Where a vertical tube meets the deck of a small survey boat, the deck skin is only 2.2 mm thick. That is too thin an edge to seal against. Design the ring that goes under the deck there.

Datum: the deck's underside, on the tube's axis, z up. The deck has a 257 mm hole. The tube is 254 mm outside and ends at z = +0.2. Tube and deck are joined by adhesive poured in from above, and the ring must give that joint depth. The deck is lowered onto the tube blind, with this ring already on it.

Bulkheads stand 128 mm fore and aft of the axis. Each is notched 96 mm wide and 8.1 mm deep to let the ring pass. The joint may carry 300 N downward, in a damp hull. 300 a year.

The ring turns a 2.2 mm edge into a proper joint. It is routed from 8 mm ABS sheet, the most that the bulkheads' notches take, and bonded under the deck. A laser would melt and char the edge, and ABS gives off poisonous fumes as it burns.

Its bore is 257 mm, flush with the deck's hole, so the adhesive runs down a straight gap of 1.5 mm a side. The ring is 7 mm wide, 271 mm outside. Where it crosses the bulkheads it is 89 mm across, inside the 96 mm notches.

Since the deck comes down blind, the lower edge of the bore has a 2 x 2 mm chamfer, cut on the router, to find the tube. That leaves 6 mm of straight bore. At 300 N the adhesive sees 300 / (π x 254 x 6) = 0.06 MPa in shear.

CAD program (FreeCAD, mm):

```python
"""Pool collar. Its lead-in finds the tube as the deck is lowered."""

import FreeCAD as App
import Part
from FreeCAD import Vector

POOL_D = 254
COLLAR_GAP = 1.5
POOL_HOLE = POOL_D + 2 * COLLAR_GAP  # in deck and collar
COLLAR_W, COLLAR_T, COLLAR_LEAD = 7, 8, 2


def revolved(points):
    """A solid of revolution about Z from its half section, as points (r, z)."""
    corners = [Vector(r, 0, z) for r, z in points]
    profile = Part.Face(Part.makePolygon(corners + corners[:1]))
    return profile.revolve(Vector(0, 0, 0), Vector(0, 0, 1), 360)


bore = POOL_HOLE / 2

result = revolved([(bore + COLLAR_LEAD, -COLLAR_T), (bore + COLLAR_W, -COLLAR_T), (bore + COLLAR_W, 0), (bore, 0), (bore, COLLAR_LEAD - COLLAR_T)])
Part.show(result)
```
